A deck inside a drone's hull carries two 2.15 kg battery packs and the flight electronics, and each pack presses down with up to 82 N at twice the rotors' peak thrust; 100 decks a year are wanted. With the hull's axis as datum and x to the nose, it rests on twelve M3 points at 118.5 mm out and ±29 mm to the side of six spokes (30° from x, then every 60°), and must drop in through a round opening of 286 mm. The packs, 180 x 82 mm, lie lengthways at y = ±64 on 4 mm foam pads of 170 x 76 mm, which lift them clear of the screw heads, under two 20 mm straps each at x = ±45, power sockets for a 13 x 26 mm plug hang below at x = ±114 on two M3 36 mm apart, a two-legged mast stands at x = -72 and -52, and cables rise beside the flight controller at x = ±33.

The deck needs many holes in a flat plate and insulation near battery leads. Phenolic laminate sheet, 2 mm thick, gives both and is routed in one set-up with a 3 mm cutter, so no inside corner is sharp.

A disc of 264 mm drops through the opening with 11 mm all round and leaves about 8 mm of edge outside the screw holes. Each strap passes two slots, 26 x 4 mm, close against the pack's sides, so it pulls straight down. The plug windows are 15 x 28 mm, 1 mm larger all round than the plugs, which lets the deck be laid over sensors that are already connected. Two cable slots of 9 x 34 mm flank the controller.

Under each pack seven slots of 56 x 11 mm take out material where the pack itself bridges the gaps; together they save about 23 g.

The model, in build123d:

```python
"""Centre board."""

from build123d import *

ARM_ANGLES = [-30, 30, 90, 150, 210, 270]  # the six spokes, in degrees from x
PLATE = 2  # laminate sheet
CLEAR = {2.5: 2.9, 3: 3.4, 4: 4.5}  # clearance holes
DECK_SCREW = (118.5, 29)
FLOOR_STUD = (96, 13)
BOARD_R = 132
INLET = (42, 26, 13)
BATTERY = (180, 82, 76)
BATTERY_Y = 64
STRAP_W, STRAP_T, STRAP_X, STRAP_SLOT_W = 20, 1, 45, 4
SENSOR_X = 114
SENSOR_PITCH = 36
SENSOR_WINDOW_PLAY = 1
CABLE_SLOT_X, CABLE_SLOT = 33, (9, 34)
MAST_X = -62
MAST_PITCH = 20
SIDES = (-1, 1)
SPOKES = [Rot(0, 0, angle) for angle in ARM_ANGLES]
DECK_SCREWS, FLOOR_STUDS = ([spoke * Pos(x, side * y) for spoke in SPOKES for side in SIDES] for x, y in (DECK_SCREW, FLOOR_STUD))

strap_y = (BATTERY[1] + STRAP_SLOT_W) / 2
with BuildPart() as board:
    with BuildSketch():
        Circle(BOARD_R)
        with Locations(*DECK_SCREWS):
            Circle(CLEAR[3] / 2, mode=Mode.SUBTRACT)
        with Locations((0, -BATTERY_Y), (0, BATTERY_Y)):
            with GridLocations(2 * STRAP_X, 2 * strap_y - 2 * STRAP_T, 2, 2):
                SlotCenterToCenter(STRAP_W + 2, STRAP_SLOT_W, mode=Mode.SUBTRACT)
            with GridLocations(22, 0, 7, 1):
                SlotOverall(56, 11, rotation=90, mode=Mode.SUBTRACT)
        with GridLocations(2 * CABLE_SLOT_X, 0, 2, 1):
            RectangleRounded(*CABLE_SLOT, 3, mode=Mode.SUBTRACT)
        with GridLocations(2 * SENSOR_X, 0, 2, 1):
            RectangleRounded(INLET[2] + 2 * SENSOR_WINDOW_PLAY, INLET[1] + 2 * SENSOR_WINDOW_PLAY, 3, mode=Mode.SUBTRACT)
        with GridLocations(2 * SENSOR_X, SENSOR_PITCH, 2, 2):
            Circle(CLEAR[3] / 2, mode=Mode.SUBTRACT)
        with Locations((MAST_X, 0)), GridLocations(MAST_PITCH, 0, 2, 1):
            Circle(CLEAR[3] / 2, mode=Mode.SUBTRACT)
    extrude(amount=PLATE)

result = board.part
```
